A robot backs onto its dock, moving toward +y, and takes 5 V at up to 1 A through two pads under its belly. Each pad needs a sprung contact in the dock: 200,000 a year.

Heights are from the table, y from the middle of the parked robot. The parked pad's underside is at z 7.7, and the pad is 8.4 mm long, centred at y 0. The dock's floor has a slot 4.6 mm wide for the contact, from y -5.8 to 3.6. Round the slot the floor's underside is at least z 3.4.

The base plate's top is at z 1.8, with 1.6 mm pegs at y 28 and 34. A rib in the lid clamps whatever lies between them. The circuit board has a 2.2 mm hole at y 43, with its top at z 4.5. Robots dock several times a day, and owners will poke at the slot.

One strip can be spring, conductor and solder pin at once, so there is no joint between pad and circuit board. Phosphor bronze springs well and carries the current. It is stamped and formed from strip 0.38 mm thick and 4 mm wide.

Two 1.8 mm holes drop over the pegs. Past y 40 the strip narrows to 2 mm and turns up through the board's hole.

Pressed by the parked robot, the arm leaves the base plate at y 24, runs forward for 20 mm and rises at 60° to a small flat top that meets the pad. With 3EI/L³ over the 24 mm to the pad's middle it gives about 0.4 N for each millimetre. Formed to its pressed shape, it would touch the pad with no force. So the program draws the free shape: the arm curves upward from y 24, in three slight bends, and the hump stands about 2.5 mm higher, for a force of 1 N. A taller hump on the same arm won't do, as the arm's front end has only 0.5 mm beneath it to sink into. In the dock the floor holds the tip, and with it the hump, most of the way down. The contact force depends on how high the arm is formed when free, and has to be tested.

The pad arrives from the front, so the top of the hump on that side is a 25° ramp, which it rides up without catching. The tip runs on under the dock's floor to y -12. It stops the free spring from rising too far, and a finger can't hook it out.

CAD program (CadQuery, mm):

```python
"""Dock contact spring, drawn free, as it is formed; the parked robot presses it down."""

import math
import cadquery as cq

STAND = 41.5  # centre of the robot's ball-shaped body above the underside of its tracks
BLOCK_Z = -38.5
PAD_T = 0.3
PCB_T = 1.0
DOCK_FLOOR = 5.0
DOCK_FOOT = 0.5
BASE_T = 1.3
BASE_TOP = DOCK_FOOT + BASE_T
DOCK_BOARD_Z = 3.5
SPRING_W = 4
SPRING_T = 0.38
SPRING_R = 0.8
SPRING_PEGS = (28, 34)
SPRING_PEG_HOLE = 1.8
SPRING_ROOT, SPRING_PIN_Y, SPRING_PIN_W, SPRING_LIFT = 24.5, 43, 2, 1.5
SPRING_FLANK, SPRING_RAMP, RAMP_H, SPRING_TIP = 60, 25, 1.3, -12  # the pads ride up the ramp
SPRING_RISE, ARM_BENDS = 2.5, 3  # how much higher the free hump stands, for 1 N on the pad, and the slight bends that raise it
BALL_Z = DOCK_FLOOR + STAND


def tan(degrees):
    return math.tan(math.radians(degrees))


def strip(points, t, r):
    """The section of a strip t thick along a centre line with corners of inner radius r."""
    points = [cq.Vector(*p) for p in points]

    def left(a, b):
        return cq.Vector(a.y - b.y, b.x - a.x).normalized()

    start = points[0] + left(points[0], points[1]) * (t / 2)
    section = cq.Workplane("YZ").moveTo(start.x, start.y)
    # up the left side of the line, then back along the other side
    for line in (points, points[::-1]):
        for a, p, b in zip(line, line[1:], line[2:]):
            u, v = (p - a).normalized(), (b - p).normalized()
            m, n = left(a, p), left(p, b)
            turn = u.cross(v).z
            bend = r if turn > 0 else -(r + t)
            corner = p + (m + n) * (t / 2 / (1 + u.dot(v)))
            setback = abs(bend * turn) / (1 + u.dot(v))
            begin, end = corner - u * setback, corner + v * setback
            middle = begin + m * bend - (m + n).normalized() * bend
            section = (
                section.lineTo(begin.x, begin.y)
                .threePointArc((middle.x, middle.y), (end.x, end.y))
            )
        half = left(line[-2], line[-1]) * (t / 2)
        for end in (line[-1] + half, line[-1] - half):
            section = section.lineTo(end.x, end.y)
    return section.close()


def spring_line():
    """Centre line (y, z) of a dock contact as the robot presses it: solder pin, anchor, arm, hump, ramp, and the tip that stops under the floor."""
    low, high = BASE_TOP + SPRING_T / 2, BALL_Z + BLOCK_Z - PAD_T - SPRING_T / 2
    knee = low + (SPRING_ROOT - 4.4) * tan(SPRING_LIFT)
    foot = 1.2 + (high - knee) / tan(SPRING_FLANK)
    root = (foot + (knee - low) / tan(SPRING_LIFT), low)
    ramp = -1.2 - RAMP_H / tan(SPRING_RAMP)
    toe = ramp - (high - RAMP_H - knee) / tan(SPRING_FLANK)
    return [(SPRING_PIN_Y, DOCK_BOARD_Z + PCB_T + 0.8), (SPRING_PIN_Y, low), root, (foot, knee), (1.2, high), (-1.2, high), (ramp, high - RAMP_H), (toe, knee), (SPRING_TIP, knee)]


def free_line():
    """The centre line as it is formed: the arm curves up by as much as the pad's force bends it down, and the hump leans with it."""
    pin, anchor, (root, low), (foot, knee), *hump = spring_line()
    reach = root - foot
    rise = lambda x: SPRING_RISE * x**2 * (3 * root - x) / (2 * root**3)  # a cantilever from the root, loaded at y 0
    lean = math.atan(SPRING_RISE * 3 * reach * (2 * root - reach) / (2 * root**3))
    arm = [(root - reach * k / ARM_BENDS, low + (knee - low) * k / ARM_BENDS + rise(reach * k / ARM_BENDS)) for k in range(ARM_BENDS + 1)]
    raised = [(foot + (y - foot) * math.cos(lean) + (z - knee) * math.sin(lean),
               arm[-1][1] - (y - foot) * math.sin(lean) + (z - knee) * math.cos(lean)) for y, z in hump]
    return [pin, anchor, *arm, *raised]


SPRING_NECK = SPRING_PIN_Y - 3  # from here to its end the strip is as narrow as the pin

beside_pin = (
    cq.Workplane("XY")
    .pushPoints([(side * (SPRING_W + SPRING_PIN_W) / 2, SPRING_NECK + 5) for side in (-1, 1)])
    .box(SPRING_W, 10, 20)
)
peg_holes = (
    cq.Workplane("XY")
    .pushPoints([(0, y) for y in SPRING_PEGS])
    .circle(SPRING_PEG_HOLE / 2)
    .extrude(DOCK_FLOOR)
)
contact = (
    strip(free_line(), SPRING_T, SPRING_R)
    .extrude(SPRING_W / 2, both=True)
    .cut(beside_pin)
    .cut(peg_holes)
)

result = contact
```
